- Hits a shock absorber at each end of a 180 degree swing. Heights are from the turntable's face.
- It bolts to the side of an aluminium head, 34 from the swivel axis, by M4 threads at ±8 and heights 7 and 19.7.
- Its seat there is sunk 0.5 into the head, 30.3 wide and open below. It ends at height 25.15, with corners of radius 4.65.
- The absorbers stand at opposite sides of the axis, 43 from it and 9.5 below the table's face. Their caps are 9.5 across.
- Both point the same way. A free cap ends 8 short of the plane through the axis, and must be pushed in by 7 when the head stops.
- A fixed ring, 67 across, reaches up to 10.5 below the table's face; the drive body's top lies 17 below.
- Up to 250 N per stop, several times a minute for years.
- Yearly need: 300.

The cap has to end 8 + 7 = 15 from the middle plane. After half a turn the opposite edge does the striking, so the plate is symmetrical and 30 wide.

The plate's edge slides on the caps at every stop, so it should be hard. This is C45, milled from flat bar, hardened where it meets the absorbers and nickel-plated.

- Thickness 13.5 spans 34 to 47.5 from the axis and so covers the cap almost to its outer edge at 47.75.
- The lower end hangs 11.5 below the table's face, 2 past the absorbers' axes, and stays 5.5 above the drive body. Its back clears the fixed ring by 0.5.
- The hit lands about 23 below the middle of the screws: 250 N × 23 mm is 5.7 N·m, or about 185 N of shear at the worst M4, with the direct load. Clamping friction can hold that.
- Heads are sunk 5, so nothing projects.

CAD program (FreeCAD, mm):

```python
"""Striker: y is the height from the table's face; z runs outward from the plate's back, which is 34 from the swivel axis."""

import FreeCAD as App
import Part
from FreeCAD import Vector

CLEAR = {2.5: 2.7, 4: 4.5, 5: 5.5, 6: 6.6}
CBORE = {4: 8, 5: 9, 6: 11}
EDGE = 0.3
STRIKER_W, STRIKER_Y0, STRIKER_Y1, STRIKER_T, STRIKER_R = 30, -11.5, 25, 13.5, 4.5
STRIKER_M = 4
STRIKER_X = 8
STRIKER_ROWS = (7, 19.7)
STRIKER_SINK = 5
STRIKER_HOLES = [(side * STRIKER_X, y) for y in STRIKER_ROWS for side in (-1, 1)]


def sink(body, top, d, depth, lead=0):
    """A hole down from top, with a chamfered mouth."""
    body = body.cut(Part.makeCylinder(d / 2, depth, top - Vector(0, 0, depth)))
    if lead:
        body = body.cut(Part.makeCone(d / 2, d / 2 + lead, lead, top - Vector(0, 0, lead)))
    return body


def counterbored(body, top, m, depth, through, lead=0):
    body = sink(body, top, CLEAR[m], through)
    return sink(body, top, CBORE[m], depth, lead)


striker = Part.makeBox(STRIKER_W, STRIKER_Y1 - STRIKER_Y0, STRIKER_T, Vector(-STRIKER_W / 2, STRIKER_Y0, 0))
corners = [
    e for e in striker.Edges
    if abs(e.CenterOfMass.y - STRIKER_Y1) < 1e-6 and abs(e.CenterOfMass.z - STRIKER_T / 2) < 1e-6
]
striker = striker.makeFillet(STRIKER_R, corners)
for x, y in STRIKER_HOLES:
    striker = counterbored(striker, Vector(x, y, STRIKER_T), STRIKER_M, STRIKER_SINK, STRIKER_T, EDGE)

result = striker
Part.show(result)
```
